Between the handle and the bristles of a child's watercolour brush sits this small connecting piece. Measure from the handle's shoulder, which is 4.4 mm across. A spigot of ABS, 1.96 mm thick, stands 5 mm out from it. The bristle tuft has a bound root 1.66 mm thick, which occupies 6 to 10 mm from the shoulder; beyond that the bristles swell to 3 mm. The brush is stored in a groove 5 mm wide. It is wetted, pressed sideways on hard paint and pulled at by children, so neither end may come loose. It is seen next to a red handle, and 100,000 are made a year.

ABS, like the handle, lets the joint be solvent-welded over both spigot and shoulder, which water does not loosen. I mould it in red, 10 mm long, tapering from 3.9 mm at the handle to 3.4 mm at the bristles. It passes the groove and is still wider than the swell of the tuft.

The bore is stepped. The handle's side is 5.5 mm deep, which leaves 0.5 mm beyond the spigot for surplus solvent. It tapers from 2.12 to 2.0 mm, and the root's side from 1.82 to 1.7 mm. The taper frees the core pin, and at its narrow end each bore is 0.04 mm larger than what it holds, so the parts centre themselves.

The wall stays between about 0.8 and 0.9 mm throughout, which fills evenly.

The model, in CadQuery:

```python
"""Ferrule."""

import cadquery as cq

FERRULE_L, FERRULE_D, FERRULE_TIP_D = 10, 3.9, 3.4
SPIGOT_L = 5
SOCKET_D = 2
ROOT_D = 1.7
BORE_TAPER = 0.06

corners = [
    (SOCKET_D / 2 + BORE_TAPER, 0),
    (FERRULE_D / 2, 0),
    (FERRULE_TIP_D / 2, FERRULE_L),
    (ROOT_D / 2, FERRULE_L),
    (ROOT_D / 2 + BORE_TAPER, SPIGOT_L + 0.5),
    (SOCKET_D / 2, SPIGOT_L + 0.5),
]

result = (
    cq.Workplane("XZ")
    .polyline(corners)
    .close()
    .revolve(360, (0, 0, 0), (0, 1, 0))
    .faces(">Z")
    .edges(cq.selectors.RadiusNthSelector(-1))
    .fillet(0.2)
)
```
